Under a drone, a fire hose hangs from a pipe elbow that swings on this axle. Two wires carry the axle.

- The elbow's eye has a 7 mm bore and is 36 mm wide. It must swing freely and stay within 1 mm of the middle.
- The wires are 3 mm thick and stand 30 mm to each side of the middle, square to the axle. Each ends in a 5.5 mm head that the axle has to rest on.
- The hose pulls with 550 N, and with several times that for a moment if it snatches.
- Wet, gritty, outdoors.
- The elbow must come off for repair.
- 100 a year.

Bending decides this part. Each wire carries 275 N. With the load spread over the 36 mm eye, the moment in the middle is 275 × (30 − 9) = 5.8 N m. A 6 mm rod, which runs freely in the 7 mm eye, then sees 272 MPa. Soft stainless would bend at the first snatch, so I take 420 and harden it.

Two grooves, 5 mm at their floor, take standard clips 0.5 mm outside each face of the eye. They keep the elbow central; with a clip and a wire removed, it slides off. The plain bending stress there is about 258 MPa, close to that in the middle, but the groove's corners raise it locally about threefold or more, to at least some 770 MPa. So the axle is weakest at the grooves, and a snatch can start a crack there. The program draws these corners sharp: turn them with a radius of 0.1 mm, temper the axle after hardening, and look for cracks in the grooves whenever the elbow is off.

The wires pass through 3.4 mm cross holes, and the axle lies on their heads. The bending moment is nil at these holes, so they cost little strength. The rod runs on 4 mm past each wire, to 68 mm in all. It is turned, grooved and cross-drilled before hardening.

CAD program (build123d, mm):

```python
"""Bail axle. Lies on the heads of the wires; the anchor swings on it between two clips."""

from build123d import *

CLIP_T = 0.7
ANCHOR_W = 36
BAIL_W = 60
BAIL_WIRE = 3
BAIL_D = 6
BAIL_END = 4
AXLE_GROOVE = 5
CLEAR = {2.5: 2.9, 3: 3.4, 4: 4.5, 5: 5.5, 6: 6.6}
SUB = Mode.SUBTRACT
BAR_END = BAIL_W / 2 + BAIL_END
CLIP_AT = ANCHOR_W / 2 + 0.5


def bail_rod(d):
    with BuildPart() as rod:
        Cylinder(d / 2, 2 * BAR_END)
        chamfer(rod.edges().filter_by(GeomType.CIRCLE), 0.5)
    return rod.part


with BuildPart() as axle:
    add(bail_rod(BAIL_D))
    with BuildSketch(*[Plane((0, 0, s * CLIP_AT), z_dir=(0, 0, s)) for s in (-1, 1)]):
        Circle(BAIL_D / 2)
        Circle(AXLE_GROOVE / 2, mode=SUB)
    extrude(amount=CLIP_T + 0.05, mode=SUB)
    with Locations(*[(0, 0, s * BAIL_W / 2) for s in (-1, 1)]):
        Cylinder(CLEAR[BAIL_WIRE] / 2, BAIL_D + 2, rotation=(0, 90, 0), mode=SUB)

result = axle.part
```
